Two tension springs balance the heavy lid of a steriliser. Each hooks to the cabinet through a lug on a cross bar, a 30 mm square tube with 4 mm corner radii. Take the bar's top as height zero and measure sideways from the machine's middle. The hook hangs on a shoulder screw, 8 mm across with an M6 thread 11 mm long. The screw's shoulder must seat 123 mm out, and the hook pulls 139 mm out. The spring's body is 28 mm across. The normal anchor height is 26 mm, and fitters need a setting 10 mm higher and one 10 mm lower to trim the lid. The pull is greatest with the lid shut: 290 N at the lowest setting, leaning up to about 24° to the rear. The bay may be damp. We use 600 lugs a year.

The spring pulls beside the lug, not in line with it, so bending sets the thickness. I use 10 mm plate, with its middle 21 mm from the spring's axis. Across an M6 hole 22 − 6 = 16 mm of width is left, and the stress there is 290 × 21 / (16 × 10² / 6) = 23 MPa. The same 10 mm gives the M6 screw ten turns of thread, so no nut is needed. The spring's coils pass 2 mm outside the face.

Three tapped holes, 16, 26 and 36 mm above the bar, give the three settings. The lug is 22 mm wide because the bar's top is flat over 30 − 2 × 4 = 22 mm, so its whole foot rests on metal for welding. The top is rounded at 11 mm about the highest hole.

It is laser-cut from 304 stainless, which needs no coating in a damp bay. Only the threads are worked afterwards.

The part in CadQuery (millimetres):

```python
"""Spring lug.

The origin is the middle hole, halfway through the plate: 26 mm above the bar's top
and 118 mm out from the machine's middle. y is up, and z runs across the machine.
PAN_Z, FLOOR and ANCHOR[1] are heights above the ground; the bar stands on FLOOR.
"""

import cadquery as cq

PAN_Z = 70
PAN_T = 4
FLOOR = PAN_Z + PAN_T
BOX = 30
PLATE = 10
ANCHOR = (170, 130)
ANCHOR_STEP = 10  # a hole higher or lower sets the lid's balance

result = (
    cq.Workplane("XY")
    .moveTo(11, ANCHOR_STEP)
    .threePointArc((0, ANCHOR_STEP + 11), (-11, ANCHOR_STEP))
    .vLine(-(ANCHOR[1] + ANCHOR_STEP - FLOOR - BOX))
    .hLine(22)
    .close()
    .pushPoints([(0, -ANCHOR_STEP), (0, 0), (0, ANCHOR_STEP)])
    .circle(3)
    .extrude(PLATE / 2, both=True)
)
```
